- Tells a proximity switch that a robot's arm is fully raised. The signal lets the mould close, so it must be sure.
- The arm is an aluminium profile 40 mm wide. Datum: the middle of its rear face.
- The switch is an inductive M8 type with 3 mm range. It looks forward at a point 27 mm to one side of the datum, and its face stands 3.5 mm behind the profile's rear face.
- A guide block on that side comes within 1 mm of the plane of the rear face and slides past as the arm moves.
- The arm also runs past buffers and their stops. They lie 17 to 37 mm from the datum on the same side, and their fronts are 3 mm behind the plane of the rear face.
- The arm moves at 2 m/s, up and down, three shifts a day.
- Needed: 1,200 a year.

An inductive switch has its full range only on steel, and the aluminium profile ends 7 mm short of its axis. A flat strip of DC01, cut by laser and zinc plated, bridges that distance.

At 2 mm thick it leaves a gap of 1.5 mm to the switch, half the range, so small errors either way do not lose the signal. It stays flat: behind the profile's rear face it clears the guide block by 1 mm, and any bend toward the block would hit it. The buffers leave it 1 mm at the back too, so it can be neither bent that way nor made 3 mm thick.

The strip is 48 mm long and 14 mm wide. It ends 6 mm beyond the switch's axis and so covers the whole 8 mm sensing face. Two M4 screws, 14 mm apart, hold it to the profile; a single one could let it turn away from the switch. The corners are rounded by 2 mm.

The model, in FreeCAD:

```python
"""Up flag."""

import FreeCAD as App
import Part
from FreeCAD import Vector

CLEAR = {3: 3.4, 4: 4.5, 5: 5.5, 6: 6.6, 8: 9, 10: 11}  # ISO 273, medium
GUIDE_15_HEIGHT = 24  # EGR15U rail, EGH15CA block
UP_SWITCH = (32, 104)
FLAG_W = 14
FLAG_T = 2
STAGE_1_W = 30
STAGE_2_W = 40
STAGE_2_Y = STAGE_1_W / 2 + GUIDE_15_HEIGHT + STAGE_2_W / 2
UP_FLAG_SCREWS = [(-7, UP_SWITCH[1]), (7, UP_SWITCH[1])]

start = UP_SWITCH[0] - STAGE_2_Y - 6
end = STAGE_2_W / 2 - 5
part = Part.makeBox(FLAG_T, end - start, FLAG_W, Vector(-FLAG_T, start, -FLAG_W / 2))
corners = [e for e in part.Edges if abs(e.BoundBox.XLength - FLAG_T) < 0.01]
part = part.makeFillet(2, corners)

holes = [
    Part.makeCylinder(CLEAR[4] / 2, FLAG_T + 2, Vector(-FLAG_T - 1, y, z - UP_SWITCH[1]), Vector(1, 0, 0))
    for y, z in UP_FLAG_SCREWS
]
result = part.cut(holes)
Part.show(result)
```
